This piece joins a drone's motor bell to the yoke that carries two blades. One design serves both rotors, 300 a year, outdoors.

Heights are from the bell's face. The bell has four M3 threads on a 52 mm circle and, midway between them, four 13 mm air holes at radius 27. Its bearing bore is 31.975 mm; the last outer ring, with a 0.2 mm shim on it, ends 1.8 mm below the face and must be clamped. A fixed sleeve of 23 mm passes through the middle.

The blade axis lies 13 mm up. The yoke is 12 mm thick, with a window 32 mm wide and 41.3 mm between its bush faces, and tilts 8° each way about the blade axis on two M4 screws with 6 mm sleeves. On the upper rotor two stays hold it level; they stand at radius 30, square to the blades, on M2 screws from below.

Loads: 47 N of lift and 3 N·m at 5,600 rpm. Air must pass to the motor.

The yoke's window sets the boss. At 41 mm long it leaves 0.3 mm of end play. At 27 mm wide it has room for the tilt: at 8° the window's wall comes in to 16 cos 8° - 6 sin 8° = 15.0 mm from the middle, against 13.5 for the boss. The two end flats give the pivot sleeves a square seat, and the M4 threads run through about 8 mm of metal. The 24.5 mm bore clears the fixed sleeve by 0.75 mm.

Below is a disc 3 mm thick with countersunk screws. A short pilot centres it in the bearing bore and presses on the shim by 0.03 mm.

Two air holes are 11 mm wide at radius 27. The other two are 6 mm at radius 23.5, to leave metal for the stays' screws, whose heads sit in the bell's air holes.

It is turned from 7075, so that pilot, face and bore run true, and the four flats are milled.

CAD program (FreeCAD, mm):

```python
"""Rotor hub. Heights here start midway between the two motors; the bell's face lies at 27.5 and the blade axis at 40.5."""

import math
import FreeCAD as App
import Part
from FreeCAD import Vector

BEARING_NIP = 0.03
BEARING_R, BEARING_W = 16, 7  # 6804: 20 x 32 x 7
BEARING_U, SPACER_L = 5.5, 6
BEARING_SHIM_T = 0.2  # peeled from 0.5 until the hub nips the outer rings: 0.2 with the widest bearings, 0.44 with the narrowest
LIP_R = 14.75
BELL_R = 34
BELL_U = 27.5
HUB_VENTS = ((0, 27, 11), (90, 23.5, 6))  # azimuth, radius, diameter
HUB_T, HUB_SCREW_R = 3, 26
HUB_X, HUB_Y, HUB_BORE_R = 20.5, 13.5, 12.25
HINGE_U = 40.5  # the rotor planes are 81 apart
STACK_U = BEARING_U + 2 * BEARING_W + SPACER_L
PIVOT_D = 4
STAY_FOOT_R = 30
DOWN = Vector(0, 0, -1)


def circle_of(count, r, z=0, start=0):
    angles = [math.radians(start + 360 * k / count) for k in range(count)]
    return [Vector(r * math.cos(a), r * math.sin(a), z) for a in angles]


def section(points):
    """The sketch of a turned piece, from its (radius, height) corners."""
    corners = [Vector(r, 0, z) for r, z in points]
    return Part.Face(Part.makePolygon(corners + corners[:1]))


def bores(places, d, depth, sink=0):
    holes = []
    for place in places:
        holes.append(Part.makeCylinder(d / 2, depth, place, DOWN))
        if sink:
            holes.append(Part.makeCone(sink / 2, 0, sink / 2, place, DOWN))
    return holes


HUB_U, HUB_TOP_U = BELL_U + HUB_T, HINGE_U + 4
HUB_SCREW_PLACES = circle_of(4, HUB_SCREW_R, HUB_U, 45)
HUB_BOSS_R, PILOT_U = 24, STACK_U + BEARING_SHIM_T - BEARING_NIP
PILOT_R = BEARING_R - 0.03
HUB_SECTION = [(HUB_BORE_R, BELL_U), (LIP_R, BELL_U), (LIP_R, PILOT_U),
               (PILOT_R - 0.3, PILOT_U), (PILOT_R, PILOT_U + 0.3), (PILOT_R, BELL_U),
               (BELL_R, BELL_U), (BELL_R, HUB_U - 0.5), (BELL_R - 0.5, HUB_U),
               (HUB_BOSS_R, HUB_U), (HUB_BOSS_R, HUB_TOP_U),
               (HUB_BORE_R + 0.4, HUB_TOP_U), (HUB_BORE_R, HUB_TOP_U - 0.4)]
STAY_FEET = circle_of(2, STAY_FOOT_R, HUB_U, 90)
HUB_HOLES = bores(HUB_SCREW_PLACES, 3.4, HUB_T, sink=6.8) + bores(STAY_FEET, 2.2, HUB_T)
for azimuth, r, d in HUB_VENTS:
    HUB_HOLES += bores(circle_of(2, r, HUB_U, azimuth), d, HUB_T)
for side in (1, -1):
    HUB_HOLES.append(Part.makeCylinder(PIVOT_D / 2, 8.6, Vector(side * HUB_X, 0, HINGE_U), Vector(-side, 0, 0)))


def hub_boss():
    boss = Part.makeBox(2 * HUB_X, 2 * HUB_Y, HUB_TOP_U - HUB_U, Vector(-HUB_X, -HUB_Y, HUB_U))
    return boss.makeFillet(8, [e for e in boss.Edges if e.BoundBox.ZLength > 1])


def make_rotor_hub():
    hub = section(HUB_SECTION).revolve(Vector(0, 0, 0), Vector(0, 0, 1), 360)
    around = Part.makeCylinder(BELL_R, HUB_TOP_U - HUB_U, Vector(0, 0, HUB_U)).cut(hub_boss())
    hub = hub.cut(around).removeSplitter()
    return hub.cut(HUB_HOLES).removeSplitter()


result = make_rotor_hub()
Part.show(result)
```
